After each autoclave cycle a dental handpiece goes back into its holder on a surgical robot, and this part draws it home. The handpiece carries a collar 23 mm across with a flange 25 mm across and 1.5 mm thick. The flange's rear must seat on the holder's end face, the datum. Behind the datum the holder has an M26 x 0.75 male thread, 4.5 mm long, and then 1.5 mm of run-out up to a shoulder 27 mm across. Ahead of it the collar goes on for 6 mm. The part is slipped on over the handpiece's slim head. Drilling pushes or pulls with 20 N across the handpiece, 75 mm ahead of the datum, and vibration must not loosen it. It works close to the patient's face, is wet with saline and is sterilised too. 200 a year.

The flange has to be pressed squarely onto the datum, so the part is a cap nut: a thread behind and an inward lip in front. The lip is 1.5 mm thick with a 23.2 mm bore. It passes the collar and overlaps the flange by 0.9 mm all round.

The nut is 7 mm long. When tight it covers 4 mm of the holder's thread, over five turns, far more than the clamping needs, and its rear stays 0.5 mm off the thread's end and 2 mm off the shoulder, so it always clamps the flange first. The fine pitch helps it stay tight.

The drill's 20 N at 75 mm tilts the flange with 1.5 N m. The flange bears on a narrow ring of about 12 mm radius, so it takes 2 x 1500 / 12 = 250 N of clamping to keep it pressed down all round. The nut is therefore drawn up to 2 N m, which is 20 N at the end of a 100 mm spanner, and clamps with about 480 N at a friction of 0.15. Friction then holds the flange against 0.15 x 480 = 72 N across, so 20 N doesn't make it slip and work the nut loose.

At 29 mm across it stands only 1 mm proud of the holder. That is too smooth for wet gloves, so four 2 mm holes in its rim take a pin spanner. They run through the 1.5 mm wall to the holder's thread, so the spanner's pin may be 1.3 mm long at most. The front edge has a 1 mm chamfer towards the patient. It is turned from 303 stainless steel and passivated for the autoclave. 303 still pits where saline dries on it, so the nut is rinsed before each cycle, and is replaced if it pits. The holder is stainless steel too, and such threads can seize on each other, so a drop of steam-permeable instrument oil goes on the nut's thread after the rinse, and is sterilised with it.

The model, in CadQuery:

```python
"""Ring nut. A pin spanner draws it up, and it clamps the collar's flange to the end of the sleeve, which is the holder.

That end, the datum, is at z = 38, and z points towards the handpiece's head. The thread is drawn as a plain 26 mm bore.
"""

import cadquery as cq

LEAD = 0.5  # chamfer of the rear outer edge
SLEEVE_ENDS = (-13, 38)
SLEEVE_THREAD = (26, 0.75, 6)
RING_NUT, RING_NUT_ENDS, SPANNER_HOLE, SPANNER_ANGLES = 29, (34, 41), 2, (60, 150, 240, 330)
COLLAR = 23
COLLAR_FLANGE = (25, 1.5)

FLANGE_FRONT = SLEEVE_ENDS[1] + COLLAR_FLANGE[1]

(z0, z1), lip = RING_NUT_ENDS, COLLAR / 2 + 0.1
bore, outer = SLEEVE_THREAD[0] / 2, RING_NUT / 2

# A half section in the XZ plane, with its chamfers, revolved about Z
points = [
    (bore + 0.3, z0),
    (outer - LEAD, z0),
    (outer, z0 + LEAD),
    (outer, z1 - 1),
    (outer - 1, z1),
    (lip + 0.3, z1),
    (lip, z1 - 0.3),
    (lip, FLANGE_FRONT),
    (bore, FLANGE_FRONT),
    (bore, z0 + 0.3),
]
result = cq.Workplane("XZ").polyline(points).close().revolve(360, (0, 0, 0), (0, 1, 0))

# Radial holes for the pin spanner, from 1 mm outside the nut to 0.6 mm inside its bore
spanner_hole = (
    cq.Workplane("YZ", origin=(outer + 1, 0, (z0 + z1) / 2))
    .circle(SPANNER_HOLE / 2)
    .extrude(-(1 + outer - bore + 0.6))
)
for angle in SPANNER_ANGLES:
    result = result.cut(spanner_hole.rotate((0, 0, 0), (0, 0, 1), angle))
```
